- A rear corner post of a goods rack that a vehicle lifts and carries.
- Datum: the top of the low rail on which the post stands.
- Two rails meet it at right angles at each of two heights, with their middles at 237 and 383 mm. The post ends level with the upper rails' top, at 403.
- The rails are 40 x 40 mm slot profile, with an M8 thread in each end.
- Standing on the floor, the rack and 500 kg rest on six legs; allow 1.5 kN on one.
- Two people carry the empty rack, so weight counts.
- The rack is bolted together with hand tools, and customers may add fittings later.
- 400 a year.

Strength isn't the question: 1.5 kN on a 40 x 40 mm slot profile of about 730 mm² is 2 MPa. What matters is joining four rails simply and keeping the weight down. The same profile as the rails, in aluminium 6063-T6, weighs 0.8 kg at this length and has a slot on every face for brackets and later fittings.

It is sawn to 403 mm. Each rail carries an M8 button-head screw in its end. The head slides into the post's slot and is tightened with a key through the post.

For that, a 7 mm hole runs through the profile at 237 and 383 mm, once in each direction, which makes four in all. It passes the 5 mm key but not the 14 mm head, so the slot's lips stay whole where the screw pulls.

Sawing and drilling are all it needs. There is no welding to distort the rack.

The model, in build123d:

```python
"""Long post."""

from functools import cache
from build123d import *

def four(x, y):
    return [(x, y), (-x, y), (-x, -y), (x, -y)]


X, Y, Z = Vector(1, 0, 0), Vector(0, 1, 0), Vector(0, 0, 1)
ON_FLOOR = (Align.CENTER, Align.CENTER, Align.MIN)
PROFILE = 40
SLOT_W = 8.2
SLOT_LIP = 4.3
SLOT_ROOM = 20
SLOT_DEEP = 12
CORE_D = 6.8
LOW_RAIL_Z = 45
DECK_Z = 342
RACK_TOP = 528
KEY_HOLE = 7
LOW_RAIL_TOP = LOW_RAIL_Z + 2 * PROFILE


def facing(point, out, across=None):
    """A place whose z points along out, and whose x along across."""
    return Plane(origin=point, x_dir=across, z_dir=out).location


def drill(points, along, d, depth, mode=Mode.SUBTRACT):
    with Locations(*[facing(p, along) for p in points]):
        Cylinder(d / 2, depth, align=ON_FLOOR, mode=mode)


def outline(points, radius=0):
    """A face with these corners, all rounded alike."""
    with BuildSketch() as sketch:
        face = Face(Wire.make_polygon(points))
        add(face if face.normal_at().Z > 0 else -face)
        if radius:
            fillet(sketch.vertices(), radius)
    return sketch.sketch


def profile_section(cores):
    """Slot-8 profile, 40 wide and 40 high for each core."""
    half, high = PROFILE / 2, PROFILE * len(cores) / 2
    lip, floor, room = half - SLOT_LIP, half - SLOT_DEEP, SLOT_ROOM / 2
    flank = [(half + 1, SLOT_W / 2), (lip, SLOT_W / 2), (lip, room), (room + 2.2, room), (floor, floor - 2.2)]
    slot = outline(flank + [(u, -v) for u, v in reversed(flank)])
    with BuildSketch() as sketch:
        RectangleRounded(PROFILE, 2 * high, 3)
        for y, turn in [(y, turn) for y in cores for turn in (0, 180)] + [(max(cores), 90), (min(cores), 270)]:
            add(Pos(0, y) * Rot(0, 0, turn) * slot, mode=Mode.SUBTRACT)
        with Locations(*[(0, y) for y in cores]):
            Circle(CORE_D / 2, mode=Mode.SUBTRACT)
        with Locations(*four(half - 5, high - 5)):
            RectangleRounded(6, 6, 1.5, mode=Mode.SUBTRACT)
        if len(cores) > 1:
            side = [(7, 12), (11, 8), (18, 8), (18, -8), (11, -8), (7, -12)]
            add(outline(side + [(-u, -v) for u, v in side]), mode=Mode.SUBTRACT)
    return sketch.sketch


def profile(length, cores=(0,), tapped=False, key_holes=()):
    """A length along z. key_holes: (z, direction) for the key that tightens a rail's core screw."""
    with BuildPart() as part:
        extrude(profile_section(cores), length, dir=Z)
        if tapped:
            drill([(0, 0, 0)], Z, 8, 20)
            drill([(0, 0, length)], -Z, 8, 20)
        for z, way in key_holes:
            drill([Z * z - way * (PROFILE / 2)], way, KEY_HOLE, PROFILE)
    return part.part


def post(z0):
    return profile(RACK_TOP - z0, key_holes=[(z - z0, way) for z in (DECK_Z + PROFILE / 2, RACK_TOP - PROFILE / 2) for way in (X, Y)])


@cache
def make_long_post():
    return post(LOW_RAIL_TOP)


result = make_long_post()
```
